Needed: the cover over the motor and control board of a small chain hoist, 100 a year. Coordinates are in mm on the housing's flat joint face, heights from that face.
- The face's outline has corners (-68, -51), (107, -51), (131, 5), (98, 59), (-52, 47) and (-66, 0), rounded 10, 45, 55, 50, 14 and 100.
- M4 threads, 12 deep, are at (-46, 37), (-57, -41), (88, -39) and (82, 45).
- A 47 mm fan turns about (62, 0), and its top is at 42. It draws air in from outside, and the air must leave again.
- Board wiring left of x = 39 rises to 33.
- No finger may reach the fan or live parts.
- The screws must stay tight for years at up to 40 °C room temperature.
- The y axis points up in use.

A crowned shell with a grille and deep screw wells would need a costly mould, so at 100 a year I print it in PA12 and paint it. The wall is 2.5 mm.

The fan sets the depth. At 47 mm outside, the inner face lies at 44.5 and clears the fan by 2.5 mm. The outline shrinks towards the front, and the front edge is rounded 7 mm.

Over the fan, three rings of slots 3.2 mm wide let air in and keep fingers out. Their bridges are staggered so that no weak line runs across. Seven slots, 2.5 mm wide, let it out underneath, where drips can't fall in. They open only about 210 mm², so the cooling has to be tested.

Nylon creeps under a screw head. Each screw therefore stands in a 13 mm column with its seat 10 mm above the joint, and the 6.3 mm hole takes a metal sleeve that carries the preload.

CAD program (CadQuery, mm):

```python
"""Motor cover."""

import math
import cadquery as cq

COUNTERBORE = {4: 8, 5: 9.5, 6: 11, 8: 14}
LIMITER_D = {4: 6, 5: 7.5}
LIMITER_PLAY = 0.3
COVER_DEPTH = 47
SEAM_OUTLINE = [(-68, -51, 10), (107, -51, 45), (131, 5, 55), (98, 59, 50), (-52, 47, 14), (-66, 0, 100)]
WAIST_OUTLINE = [(-66.5, -50, 10), (106, -50, 43), (129, 2, 50), (100, 49, 41), (-51, 46, 14), (-64.5, 0, 100)]
FACE_OUTLINE = [(-64, -48, 12), (103, -48, 38), (124, -5, 40), (105, 31, 28), (-49, 44, 14), (-62, 0, 100)]
MOTOR_COVER_WALL = 2.5
COVER_SCREWS = [(-46, 37), (-57, -41), (88, -39), (82, 45)]
COVER_SCREW_SEAT, BOSS_R = 10, 6.5
GRILLE_RINGS, GRILLE_SLOT = (7.5, 14.5, 21.5), 3.2
MOTOR_AXIS = (62, 0)
Z = cq.Vector(0, 0, 1)


def corner(before, at, after, r):
    """Start, middle and end of the arc that rounds a corner."""
    a, b = (before - at).normalized(), (after - at).normalized()
    half = math.acos(a.dot(b)) / 2
    return [
        at + a * (r / math.tan(half)),
        at + (a + b).normalized() * (r / math.sin(half) - r),
        at + b * (r / math.tan(half)),
    ]


def outline(corners, z, inset=0):
    """A wire at height z through convex corners (x, y, radius), anticlockwise, moved inward by inset."""
    points, moved = [cq.Vector(x, y, z) for x, y, _ in corners], []
    for k, at in enumerate(points):
        a, b = (at - points[k - 1]).normalized(), (points[(k + 1) % len(points)] - at).normalized()
        moved.append(at + Z.cross(a + b) * (inset / (1 + a.dot(b))))
    arcs = [
        corner(moved[k - 1], at, moved[(k + 1) % len(moved)], corners[k][2] - inset)
        for k, at in enumerate(moved)
    ]
    edges = []
    for arc, following in zip(arcs, arcs[1:] + arcs[:1]):
        edges += [cq.Edge.makeThreePointArc(*arc), cq.Edge.makeLine(arc[-1], following[0])]
    return cq.Wire.assembleEdges(edges)


def cover_form(wall=0):
    """The cover's crowned form, from the joint face outward; with a wall, the room inside."""
    levels = [(0, SEAM_OUTLINE), (COVER_DEPTH / 2, WAIST_OUTLINE), (COVER_DEPTH - wall, FACE_OUTLINE)]
    form = cq.Solid.makeLoft([outline(corners, z, wall) for z, corners in levels])
    return cq.Workplane(obj=form).faces(">Z").edges().fillet(7 - wall)


inside = COVER_DEPTH - MOTOR_COVER_WALL
bosses = cq.Workplane("XY").pushPoints(COVER_SCREWS).circle(BOSS_R).extrude(COVER_DEPTH)
room = cover_form(MOTOR_COVER_WALL).cut(bosses)
cover = (
    cover_form()
    .cut(room)
    .copyWorkplane(cq.Workplane("XY", origin=(0, 0, COVER_DEPTH)))
    .pushPoints(COVER_SCREWS)
    .cboreHole(LIMITER_D[4] + LIMITER_PLAY, COUNTERBORE[4], COVER_DEPTH - COVER_SCREW_SEAT)
)

# Fan grille: rings of four slots, their bridges staggered
for k, r in enumerate(GRILLE_RINGS):
    slots = (
        cq.Sketch()
        .circle(r + GRILLE_SLOT / 2)
        .circle(r - GRILLE_SLOT / 2, mode="s")
        .rect(3 * r, 3.5, angle=45 * k, mode="s")
        .rect(3 * r, 3.5, angle=90 + 45 * k, mode="s")
    )
    cover = cover.cut(
        cq.Workplane("XY", origin=(*MOTOR_AXIS, inside - 2)).placeSketch(slots).extrude(MOTOR_COVER_WALL + 2)
    )

# Air outlets underneath
outlets = (
    cq.Workplane("XY", origin=(0, -56, 24))
    .pushPoints([(x, 0) for x in range(-36, 1, 6)])
    .box(2.5, 14, 12, centered=False)
)
result = cover.cut(outlets)
```
